Three notches weaken the lower flange of a transformer's upper clamp, an S355 channel 100 x 48 mm. Each is 110 wide and 34 deep from the flange's edge; the flange is about 8 thick there. Design the piece that carries the flange's load past one notch.

Measure from the notch's middle, the web's outer face and the flange's underside.

- The piece lies level against the web, its underside 19 up.
- M10 screws rise through the flange 94.3 to each side, 25.5 from the web, to 39 up. Each pushes up with 7.4 kN.
- A pin in the web, 50 up over the notch's middle, holds the clamp down. Bolts through the web keep it from rolling, at most 192.5 to each side.
- A copper bar slants out below. Its upper face is 5.4 under the flange at the edge, 42.7 from the web, and falls at 30° toward the web. Keep 20 clear of it.
- A probe cable rises 38.6 to one side, 16.2 from the web, in a grommet for a 10 mm hole.

Yearly need: 900.

The notch takes about 34 x 8 = 270 mm² out of the flange. I put back a flat bar of 35 x 8, which is 280 mm², or 200 where the cable's hole passes. It is S355 like the clamp, so it may take the same stress.

It does not make the flange whole, though: it lies 27 below the clamp's mid-height, where the lost metal lay 46 below. The section modulus at the notch is 29 cm³ instead of 40. The screws bend the clamp over its pin with 7.4 kN x 94.3 mm = 700 N m, which gives 24 N/mm².

The screws also push 28 outside the middle of the web, and so roll the lower flange outward: 7.4 x 28 / 92 = 2.3 kN at each screw, at most 98 inside the web's bolts, or 220 N m. The rib alone, with 8 x 35² / 6 = 1630 mm³, would take that at 135 N/mm². Together that is 160, under half of S355's 355.

The rib is 160 long. It reaches 25 past the notch at each end, where its welds to the web hand the load back to the full section. It cannot grow much: the pressure screws' threads begin 89.3 from the middle, 9.3 beyond its ends.

At 35 wide, its outer lower edge stays 25 from the slanting copper bar.

The 10 mm hole sits directly over the probe, so the cable goes straight up beside the bar. Sawing and one drilled hole are all the work before welding; the rib is painted with the clamp.

CAD program (build123d, mm):

```python
"""Clamp rib. It carries the lower flange's load over a notch. The probe's cable goes up through it, clear of the bars.
The origin is the middle of its underside: the web's outer face is y = -17.5, and the flange's underside is z = -19"""

from math import cos, radians, sin
from build123d import *

CORE_STEPS = [(145, 74), (135, 87), (125, 96), (110, 106), (95, 113), (75, 120), (50, 126)]  # sheet width, half depth of the stack
CORE_Y = CORE_STEPS[-1][1]
TIE_T = 6
STRIP_T = 2
CLAMP_WEB = 5.3
CLAMP_Y = CORE_Y + STRIP_T + TIE_T
WEB_Y = CLAMP_Y + CLAMP_WEB
RIB_L = 160
RIB_W = 35
RIB_T = 8
OVAL = 60
LV_R = 90
LV_PACK = 7.5
LV_DUCT = 10
DUCT_SHEET = 0.5  # on both faces of the duct
DUCT_R = LV_R + LV_PACK + DUCT_SHEET + LV_DUCT / 2
PROBE_ANGLE = 22
PROBE_X, PROBE_Y = DUCT_R * sin(radians(PROBE_ANGLE)), OVAL + DUCT_R * cos(radians(PROBE_ANGLE))
PROBE_GROMMET = (10, 3.5, RIB_T)
UP = (Align.CENTER, Align.CENTER, Align.MIN)
Z_WAY = [0, 0, 1]


def drillings(holes, depth):
    """What the drill takes out. Each row of holes is (diameter or thread, the drill's way, places where it enters)."""
    with BuildPart() as cores:
        for size, along, places in holes:
            with Locations(*[Plane(place, z_dir=along) for place in places]):
                Cylinder(float(str(size).lstrip("M")) / 2, depth, align=UP)
    return cores.part


RIB_Y = WEB_Y + RIB_W / 2
RIB_HOLES = [(PROBE_GROMMET[0], Z_WAY, [(PROBE_X, PROBE_Y - RIB_Y, 0)])]

with BuildPart() as part:
    Box(RIB_L, RIB_W, RIB_T, align=UP)
    add(drillings(RIB_HOLES, RIB_T), mode=Mode.SUBTRACT)

result = part.part
```
